- Moving plate of a spring-applied motor brake. Springs press it on a friction ring; a magnet pulls it back 0.15 mm.
- Magnet poles on one side: rings of 23 to 38 and 54 to 72 mm.
- Friction ring on the other: 44 to 56 mm.
- Six springs, 6 mm across, push at radius 31.5: 420 N applied, 441 N when pulled home.
- Three fixed round posts, 6 mm across, at radius 31.5 and 120° apart, each midway between two springs, run past the plate. They must take its torque, up to 3.7 N m, and let it slide.
- A snap ring of 22.7 mm turns inside it.
- Its thickness counts directly in the 0.15 mm gap, which may vary by 0.05 either way.
- Needed: 12,000 a year.

This plate is half of a magnetic circuit, so flux sets its thickness. Pulling 441 N through the inner pole's 719 mm², and about twice that outside once holes and notches are taken off, needs about 0.73 mWb. It crosses the plate at the inner pole's edge, where 4.8 mm gives π × 38 × 4.8 = 573 mm² and 1.3 T. Soft DC01 carries that without saturating.

The outside is 72 mm, so the plate reaches the outer pole's edge. The 24 mm bore clears the snap ring by 0.65.

Three notches, open at the rim, ride on the posts with 0.15 mm of play a side. Each takes 3.7 / (3 × 0.0315) = 39 N. Closed holes would leave only 1.35 mm of rim, too little to stamp in 4.8 mm sheet.

It is stamped, then ground flat on both faces, as a stamped sheet alone would not hold the gap.

The model, in CadQuery:

```python
"""Brake armature. Three notches ride on the spacers, which take its torque."""

import cadquery as cq

BRAKE_D = 72
BRAKE_PCR = 31.5
SPACER_ANGLES = (30, 150, 270)
ARMATURE_T = 4.8
ARMATURE_BORE = 24
SPACER_SLOT = 6.3

armature = (
    cq.Workplane("XY")
    .circle(BRAKE_D / 2)
    .circle(ARMATURE_BORE / 2)
    .extrude(ARMATURE_T)
    .polarArray(BRAKE_PCR + SPACER_SLOT / 2, SPACER_ANGLES[0], 360, 3)
    .slot2D(2 * SPACER_SLOT, SPACER_SLOT)
    .cutBlind(ARMATURE_T)
)

result = armature
```
